This hand-turned nut closes the cable end of a plug: it seals against the plug body and clamps the cable. Heights are from the body's shoulder, where the nut must stop.

- Tail: M32 × 2.5 thread from 4.6 to 16.5 mm
- O-ring on the tail: 2.5 mm cord on a 28 mm groove, centred at 3.25 mm
- Collet: stands at 16.5 mm, 29 mm in diameter, tapering to 28.1 mm at its tip at 60.5 mm. The last 2 mm of nut travel must close the tip by 1.2 mm.
- Rubber seal: 26.2 mm head from 62 to 65.5 mm, to be pressed to about 25.4 mm
- Cable jacket: up to 24 mm
- Room: 42 mm diameter, 75 mm long
- V-0
- 50,000 a year

One bore has to do four jobs in order, so I set its steps from the shoulder. The mouth starts at 33.4 mm, wider than the 33 mm O-ring, and narrows to 32 mm. That squeezes the cord from 2.5 to 2.0 mm, or 20%. The M32 thread follows.

Next comes a 29.3 mm bore that clears the collet. At 58.1 mm an 18° cone begins. It measures 26.9 mm where the 28.1 mm collet tip stands with the nut tight, which gives the 1.2 mm of closing. The cone ends in a 25.4 mm throat that presses the seal's head.

Outside, the nut is 38 mm across and 68.5 mm long. Six flats carry four grooves each for the hand. They run along the nut, so the mould opens without side slides.

It is injection moulded in PA6-GF30 V0, stiff enough to bend the collet, and the threaded core unscrews.

The part in CadQuery (millimetres):

```python
"""Gland nut."""

from math import radians, tan
import cadquery as cq

DRAFT = 0.6
THREAD_D = 32
NUT_L = 68.5
NUT_D = 38
NUT_AF = 36.6
NUT_COLLAR_D, NUT_COLLAR_L, NUT_BODY_END, NECK_D, NECK_START = 35, 5.5, 50.5, 33, 58
FLUTE_W, FLUTE_DEPTH, FLUTE_PITCH, FLUTES, FLATS = 1.8, 0.6, 2.5, 4, 6
EXIT_D = 26
ENTRY_D, ENTRY_L = 33.4, 1.7  # lead-in, wider than the tail's O-ring
NUT_BORE, THREAD_END, CONE_START, CONE_ANGLE, THROAT_D, THROAT_END = 29.3, 17.5, 58.1, 18, 25.4, 66
SLOPE = tan(radians(DRAFT))


def turned(*corners):
    """A solid of revolution about z, from (diameter, z) corners."""
    return (
        cq.Workplane("XZ")
        .polyline([(d / 2, z) for d, z in corners])
        .close()
        .revolve(360, (0, 0), (0, 1))
    )


body_end_d = NUT_D - 2 * SLOPE * (NUT_BODY_END - NUT_COLLAR_L)
bore_end_d = NUT_BORE - 2 * SLOPE * (CONE_START - THREAD_END)
cone_end = CONE_START + (bore_end_d - THROAT_D) / 2 / tan(radians(CONE_ANGLE))

flat_x = NUT_AF / 2
outline = [(flat_x + 2, -NUT_D / 4), (flat_x, -NUT_D / 4)]
for i in range(FLUTES):
    y = (i - (FLUTES - 1) / 2) * FLUTE_PITCH
    outline += [(flat_x, y - FLUTE_W / 2), (flat_x - FLUTE_DEPTH, y), (flat_x, y + FLUTE_W / 2)]
outline += [(flat_x, NUT_D / 4), (flat_x + 2, NUT_D / 4)]

# the flat leans inward with the draft
flat_l = NECK_START - NUT_COLLAR_L
fluted_flat = cq.Workplane(
    obj=cq.Solid.extrudeLinear(
        cq.Wire.makePolygon([cq.Vector(x, y, NUT_COLLAR_L) for x, y in outline], close=True),
        [],
        cq.Vector(-SLOPE * flat_l, 0, flat_l),
    )
)

nut = turned(
    (ENTRY_D, 0), (NUT_COLLAR_D, 0), (NUT_COLLAR_D + 0.2, NUT_COLLAR_L), (NUT_D - 1.2, NUT_COLLAR_L), (NUT_D, NUT_COLLAR_L + 0.6),
    (body_end_d, NUT_BODY_END), (NECK_D, NECK_START), (NECK_D - 0.4, NUT_L), (EXIT_D, NUT_L), (THROAT_D - 0.1, THROAT_END),
    (THROAT_D, cone_end), (bore_end_d, CONE_START), (NUT_BORE, THREAD_END), (THREAD_D, THREAD_END), (THREAD_D, ENTRY_L),
)
nut = nut.edges(">Z").fillet(1.2)
for i in range(FLATS):
    nut = nut.cut(fluted_flat.rotate((0, 0, 0), (0, 0, 1), i * 360 / FLATS))

result = nut
```
